A wheeled laboratory furnace stands on a cabinet 600 mm square, which hides a motor-driven belt and screw. This part closes the cabinet's right side for good. Heights are from the floor, other distances from the cabinet's centre.

- Fill the gap between two corner posts of 1.2 mm steel sheet. Their facing edges lie 253 mm to the front and to the rear, their outer faces at 298 mm. Form one rigid side with them, flush outside.
- Reach from 75 mm up behind the lid's skirt, which hangs outside the 298 mm plane from 640 mm upward. Stay below 668 mm.
- Clear the floor pan's rim, whose outer face stands at 296.8 mm up to a height of 102 mm, and the castor pads, which reach 292 mm out and 108 mm up.
- Clear the frame's legs, whose outer faces lie at 269.5 mm.
- Leave no opening for fingers. Knees may push the part, but it carries no weight.
- Indoor use; 50 a year.

The task is a plain, stiff cover that becomes one piece with two sheet posts. I cut it from 1.2 mm DC01 steel, the posts' own thickness, fold it, stitch-weld it to them and powder-coat the three together. At 50 a year, laser and press brake need no special tool.

The panel is 506 mm wide, so its flat upper and lower ends butt against both posts. Between them the side edges are folded, and the bend's rounding leaves a groove along each post, 2.4 mm wide outside and 0.3 mm at the post's inner face, which takes the stitch welds. With its outer face at 298 mm, its inner face lies against the floor pan's rim at 296.8 mm. It is 590 mm high and ends at 665 mm, 25 mm up behind the lid's skirt.

A flat sheet this size would bow under a knee and wander during welding. Each side edge therefore has a 15 mm lip folded inward, which still clears the legs by 13.5 mm. The lips are 470 mm long and start at 135 mm, above the pan's rim and the castor pads, which they would otherwise hit. A 2 mm relief at each end lets the bend stop without tearing the sheet. There are no holes.

The model, in FreeCAD:

```python
"""Right panel. The origin is the middle of its outer face, 370 mm above the floor and 298 mm from the cabinet's centre; y points up and z into the cabinet."""

import math

import FreeCAD as App
import Part
from FreeCAD import Vector

SHEET, HEAVY_SHEET = 1.2, 2  # every inner bend radius is one thickness
SEAM = 0.5
CABINET = 600
CABINET_FOOT = 75
BODY = CABINET / 2 - HEAVY_SHEET
CORNER_LEG = 45
PANEL_W, PANEL_TOP, PANEL_LIP = 2 * (BODY - CORNER_LEG - SEAM), 665, 15
X = Vector(1, 0, 0)
Z = Vector(0, 0, 1)


def both(half, middle=0):
    return (middle - half, middle + half)


def block(xs, ys, zs):
    size = [abs(b - a) for a, b in (xs, ys, zs)]
    return Part.makeBox(*size, Vector(min(xs), min(ys), min(zs)))


def flange(corner, out, up, length, leg, t):
    """A square bend and its leg. The sheet runs toward out as far as the outside corner, and turns toward up."""
    axis = out.cross(up)
    start = corner - axis * (length / 2)

    def at(x, y):
        return start + out * x + up * y

    def bend(r):
        d = r * math.sqrt(0.5)
        return Part.Arc(at(-2 * t, 2 * t - r), at(-2 * t + d, 2 * t - d), at(-2 * t + r, 2 * t)).toShape()

    section = Part.Wire([
        bend(2 * t),
        Part.makeLine(at(0, 2 * t), at(0, leg)),
        Part.makeLine(at(0, leg), at(-t, leg)),
        Part.makeLine(at(-t, leg), at(-t, 2 * t)),
        bend(t),
        Part.makeLine(at(-2 * t, t), at(-2 * t, 0)),
    ])
    return Part.Face(section).extrude(axis * length)


def cabinet_panel(width=PANEL_W):
    """The folded sheet: its side lips stop short of the floor pan and the lid's skirt."""
    lip_length, relief = 470, 2
    panel = block(both(width / 2), both((PANEL_TOP - CABINET_FOOT) / 2), (0, SHEET))
    for s in (-1, 1):
        panel = panel.cut(block((s * width / 2, s * (width / 2 - 2 * SHEET)), both(lip_length / 2), (0, SHEET)))
        for y in both((lip_length + relief) / 2):
            panel = panel.cut(block((s * width / 2, s * (width / 2 - 3 * SHEET)), both(relief / 2, y), (0, SHEET)))
        panel = panel.fuse(flange(Vector(s * width / 2, 0, 0), X * s, Z, lip_length, PANEL_LIP, SHEET))
    return panel.removeSplitter()


result = cabinet_panel(PANEL_W + 2 * SEAM)
Part.show(result)
```
